Two motor leads leave a robot's cast elbow through a short passage. Close the passage round them, so that dust and splashes stay out.

- Passage: 20 × 22 mm with 7 mm corners, left as cast, straight for more than 6 mm.
- Leads: Ø8 mm and Ø5.5 mm, side by side along the 22 mm way, their centres 3 mm and 5 mm to either side of the middle.
- The leads come with their plugs on, and these don't pass through a hole of the lead's size.
- The leads lie still once fitted.
- Oil and coolant mist, IP54.
- It must come out by hand when the motor is changed.
- One per robot, 300 a year.

A cast passage varies in size and has a rough wall, so the seal must give way to it. A block of NBR does, and it stands oil. It is held by its own squeeze, with no screws or glue, so it pulls out by hand.

The outline is the passage plus 0.6 mm each way, 20.6 × 22.6 mm. The sheet is 6 mm thick, so that the block grips the wall over a length and doesn't tip.

The two holes have the leads' own diameters, 8 and 5.5 mm. The squeeze from outside closes them on the sheaths. Between the holes 1.25 mm of rubber remains, which is enough because the leads don't move.

With holes closed all round, the block couldn't go onto leads that have their plugs on. So one straight slit runs in from the 20.6 mm edge nearer the 8 mm hole, through 4.3 mm of rubber to that hole and through the 1.25 mm between the holes to the 5.5 mm one. A slit from each hole to its own edge would leave the two halves hanging on that 1.25 mm; this way they hinge on the 3.55 mm beyond the small hole. The leads are laid in from the side, the thin one first. The slit is 0.2 mm wide, about what a laser takes away, and the 0.6 mm of squeeze shuts it.

The shape is flat with straight edges, so it is laser-cut from sheet and needs no mould.

CAD program (FreeCAD, mm):

```python
"""Lead stopper. One slit opens both its holes to the edge."""

import FreeCAD as App
import Part
from FreeCAD import Vector

POWER_D = {1: 10, 2: 10, 3: 8, 4: 6.5, 5: 6.5, 6: 6.5}
SIGNAL_D = 5.5
LEAD_WAY = (20, 22, 7)
SQUEEZE = 0.6
WAY_SHEET = 6
WAY_LEADS = (3, -5)
SLIT = 0.2  # a laser's cut; the squeeze shuts it

width = LEAD_WAY[0] + SQUEEZE
depth = LEAD_WAY[1] + SQUEEZE
rubber = Part.makeBox(width, depth, WAY_SHEET, Vector(-width / 2, -depth / 2, 0))
corners = [e for e in rubber.Edges if e.BoundBox.ZLength > WAY_SHEET / 2]
rubber = rubber.makeFillet(LEAD_WAY[2], corners)

power_spot = Vector(0, WAY_LEADS[0], 0)
power_hole = Part.makeCylinder(POWER_D[3] / 2, WAY_SHEET, power_spot)
power_hole.rotate(power_spot, Vector(0, 0, 1), 90)  # puts the seam in the slit
signal_hole = Part.makeCylinder(SIGNAL_D / 2, WAY_SHEET, Vector(0, WAY_LEADS[1], 0))
rubber = rubber.cut(power_hole).cut(signal_hole)

# From the small hole through the large one and out past the edge
slit = Part.makeBox(SLIT, LEAD_WAY[1], WAY_SHEET, Vector(-SLIT / 2, WAY_LEADS[1], 0))
rubber = rubber.cut(slit)

result = rubber
Part.show(result)
```
